- Datum: the well's axis at mid-thickness of the polycarbonate deck that carries it. Heights in mm, up positive.
- Deck: faces at +1.0 and −1.0. Its hole is 3.5 across at the faces and 3.45 at 0. Neighbouring wells are 4.5 away.
- Purpose: one PCR reaction, usually 25 to 30 µl and at times 40, under a film sealed to the top.
- Cycler pocket: 17.5° included, 3.7 across its mouth at −2.0, 6.5 deep. Heat must pass quickly, from 4 to 95 °C.
- Pipette tip: 0.8 across its end, 2.5 across 9 mm up; it must reach the bottom.
- Bench at −9.3; stay at least 1 above it.
- Plates stack at a 9.8 pitch, with 0.25 film between one well's top and the next one's tip.
- Loads: 8.1 N down at the top, 10 N up from peeling, 6 N on the tip in a centrifuge.
- Quantity: 768 million a year, 384 to a plate.

At 768 million a year, fitting loose cups is out, so each well is injected straight into its hole. Medical polypropylene flows into thin walls and is a proven resin for PCR.

It won't bond to polycarbonate. Square shoulders 4.0 mm across therefore clamp both deck faces as the well shrinks. Each bears on 2.9 mm², so 10 N gives 3.4 MPa.

The outside follows the pocket's 17.5°. The wall is 0.25 mm over the lowest 4.6 mm. Above that, a nearly straight bore, 2.9 mm at its top, gains volume and clears the pipette tip: 46 µl to the brim, with 40 µl standing 0.8 mm below it. The 3.1 mm mouth leaves a 0.4 mm land for film.

The gate sits under the tip, in a dimple 0.1 mm deep. The flat ring round it takes the centrifuge's 6 N at about 17 MPa. Overall length is 9.45 mm, which leaves 0.10 mm over the film in a stack.

The part in CadQuery (millimetres):

```python
"""Well."""

from math import cos, radians, sin, tan
import cadquery as cq

DECK_TOP = 10.3
DECK_T = 2.0  # bears the piercing of a foil without ribs, which would meet the cycler's block
DECK_UNDER = DECK_TOP - DECK_T
RIM_H, RIM_DRAFT = 0.4, 5  # the rims take the sealing film
HEIGHT = DECK_TOP + RIM_H
TIP_Z = 1.25  # over the bench, where ANSI/SLAS 2 asks for 1 or more
MOUTH_D, LEAD_IN = 3.1, 0.5  # the mouth narrows to the bore over this depth, and leaves the rim a land of 0.4
BORE_D, BORE_DRAFT = 2.9, 1
COLLAR_D = 4.0  # square shoulders above and below the deck, which they clamp as the well shrinks
HOLE_D, WAIST_D = 3.5, 3.45  # the deck's hole at its faces and at its middle
WAIST_Z = DECK_TOP - DECK_T / 2
CONE_ANGLE = 17.5  # included, as the usual pockets of a 384-well cycler block
CONE_WALL = 0.25
FLOOR_T, BOTTOM_R = 0.35, 0.5
DIMPLE_D, DIMPLE_H = 0.7, 0.1  # hides the gate; the flat ring round it bears on a centrifuge's carrier
HOLE = [(HOLE_D / 2, -DECK_T / 2), (WAIST_D / 2, 0), (HOLE_D / 2, DECK_T / 2)]
WELL_TOP = HEIGHT - WAIST_Z


def lean(height, degrees):
    return height * tan(radians(degrees))


def turned(points):
    """A solid about Z whose side runs through (radius, height) points."""
    return (
        cq.Workplane("XZ")
        .polyline([(0, points[0][1]), *points, (0, points[-1][1])])
        .close()
        .revolve(360, (0, 0, 0), (0, 1, 0))
    )


def cone_r(z, wall):
    """The cone's radius at height z over the bench, wall in from the well's side."""
    return COLLAR_D / 2 - lean(DECK_UNDER - z, CONE_ANGLE / 2) - wall / cos(radians(CONE_ANGLE / 2))


def cup(wall, floor, top):
    """The U-bottomed cone, wall in from the well's side and floor up from its tip, carried on through top."""
    z = TIP_Z + floor
    r, bottom = cone_r(z, wall), z - WAIST_Z
    half = radians(CONE_ANGLE / 2)
    setback = lean(BOTTOM_R, (90 - CONE_ANGLE / 2) / 2)  # from the sharp corner to the ends of its rounding
    return (
        cq.Workplane("XZ")
        .moveTo(0, bottom)
        .lineTo(r - setback, bottom)
        .tangentArcPoint((r + setback * sin(half), bottom + setback * cos(half)), relative=False)
        .polyline([*top, (0, WELL_TOP)], includeCurrent=True)
        .close()
        .revolve(360, (0, 0, 0), (0, 1, 0))
    )


def well_outside():
    collar = [(COLLAR_D / 2, -DECK_T / 2), *HOLE, (COLLAR_D / 2, DECK_T / 2)]
    body = cup(0, 0, [*collar, (COLLAR_D / 2 - lean(RIM_H, RIM_DRAFT), WELL_TOP)])
    dimple = turned([(DIMPLE_D / 2, TIP_Z - WAIST_Z), (DIMPLE_D / 2 - DIMPLE_H, TIP_Z + DIMPLE_H - WAIST_Z)])
    return body.cut(dimple)


def well_inside():
    # 25 to 30 microlitres in work, 40 at most, 46 to the brim: the bore runs down to the knee, where it meets the cone
    knee = (cone_r(HEIGHT - LEAD_IN, CONE_WALL) - BORE_D / 2) / (lean(1, CONE_ANGLE / 2) - lean(1, BORE_DRAFT))
    return cup(CONE_WALL, FLOOR_T, [(BORE_D / 2 - lean(knee, BORE_DRAFT), WELL_TOP - LEAD_IN - knee),
                                    (BORE_D / 2, WELL_TOP - LEAD_IN), (MOUTH_D / 2, WELL_TOP)])


result = well_outside().cut(well_inside())
```
